Two leaf chains raise the inner stage of a fork truck's mast, and each ends in an M16 stud that needs a seat on that stage. The stud stands upright with its axis 34 mm behind the rear face of a cross tie, 19 mm thick and 89 mm high, which offers two M12 threads at mid-height, 25 mm to each side of the stud; nuts above and below the seat set the chain's length. Each chain pulls up with 13.1 kN, thousands of times a year, one of the two seats also carries a welded hose bracket, and 400 are needed a year.

The pull stands 34 mm off the tie, so the seat must resist 13.1 kN × 34 mm = 445 N m as well as the force itself. A solid block does this without a weld of its own under the chain's pull. I saw it from S355 bar and drill it.

It is 50.8 mm high. Tipping about its upper or lower edge, 25.4 mm from the screws, puts about 8.8 kN on each of the two M12 screws, well within a tightened class 10.9 screw. The same height gives the chain's nuts parallel faces to lock on.

The stud's hole is 17.5 mm, and the cross holes are 13.5 mm at ±25 mm. That leaves 9.5 mm of steel between them. The width of 74 mm keeps 12 mm from each screw's axis to the side. The weldable steel also takes the hose bracket.

CAD program (FreeCAD, mm):

```python
"""Anchor block. The mast chains pull the inner stage up by it."""

import FreeCAD as App
import Part
from FreeCAD import Vector

T19 = 19.05
CLEAR = {3: 3.4, 4: 4.5, 5: 5.5, 6: 6.6, 8: 9, 10: 11, 12: 13.5, 16: 17.5, 20: 22}
RAIL_D = 177.8
RAIL_BACK = -RAIL_D / 2
SHEAVE_X = -142
BLOCK, BLOCK_HALF, BLOCK_BOLTS = 50.8, 37, (-25, 25)

block = Part.makeBox(BLOCK, 2 * BLOCK_HALF, BLOCK, Vector(-BLOCK, -BLOCK_HALF, -BLOCK / 2))

holes = [Part.makeCylinder(CLEAR[16] / 2, 2 * BLOCK, Vector(SHEAVE_X - RAIL_BACK + T19, 0, -BLOCK))]
for y in BLOCK_BOLTS:
    holes.append(Part.makeCylinder(CLEAR[12] / 2, BLOCK + 2, Vector(-BLOCK - 1, y, 0), Vector(1, 0, 0)))

result = block.cut(holes)
Part.show(result)
```
